- Needed: 40 a year, for a wafer polishing machine.
- Job: close the column behind the polishing basin, so that slurry spray stays out of the mechanism and electrics behind.
- Datum: x from the machine's centre, z up from the deck.
- It stands between two steel side members with inner faces at x ±304, from the deck to an overhead plate at z 675.
- The basin's rim comes within 18 mm of its front face.
- A tool slide reaches through it. During assembly the whole slide is pushed in from behind: 174.4 wide, centred on x 0, from z 230 to 336.7, with screw heads 2.2 proud on each side.
- It carries no working load.

With no load to carry, this is a splash wall, and a flat 1.9 mm sheet of DC01 does the job. It measures 608 x 675 mm, fills the bay from side to side and is welded to the members. The steel around it keeps it flat, so it needs no folds. Bare DC01 would rust in the spray, so the panel is painted together with the frame after welding.

The one opening has to let the assembled slide through. I make it 182 mm wide, from z 228 to 338. That leaves 1.6 mm beside each screw head, 2 mm below and 1.3 mm above. A larger window would make fitting easier but let in more spray. The remaining gap is not sealed, so some mist can still pass.

The laser cuts outline and window in one go. The window's corners have a 2 mm radius.

The part in build123d (millimetres):

```python
"""Bay panel."""

from build123d import *

DECK = 1020
HOOD = 1695
SKIN = 1.9
WEB_X = 304
SHELF = 1250
BED_HALF = 86
WALL_H = 105


def window(plane, u0, u1, v0, v1, radius=0):
    with BuildSketch(plane) as sketch:
        with Locations(((u0 + u1) / 2, (v0 + v1) / 2)):
            Rectangle(u1 - u0, v1 - v0)
        if radius:
            fillet(sketch.vertices(), radius)
    return sketch.sketch


CUT = Mode.SUBTRACT

with BuildPart() as panel:
    extrude(window(Plane.XZ, -WEB_X, WEB_X, 0, HOOD - DECK), -SKIN)
    extrude(window(Plane.XZ, -BED_HALF - 5, BED_HALF + 5, SHELF - DECK - 2, SHELF - DECK + WALL_H + 3, 2), -SKIN, mode=CUT)  # for the tool slide

result = panel.part
```
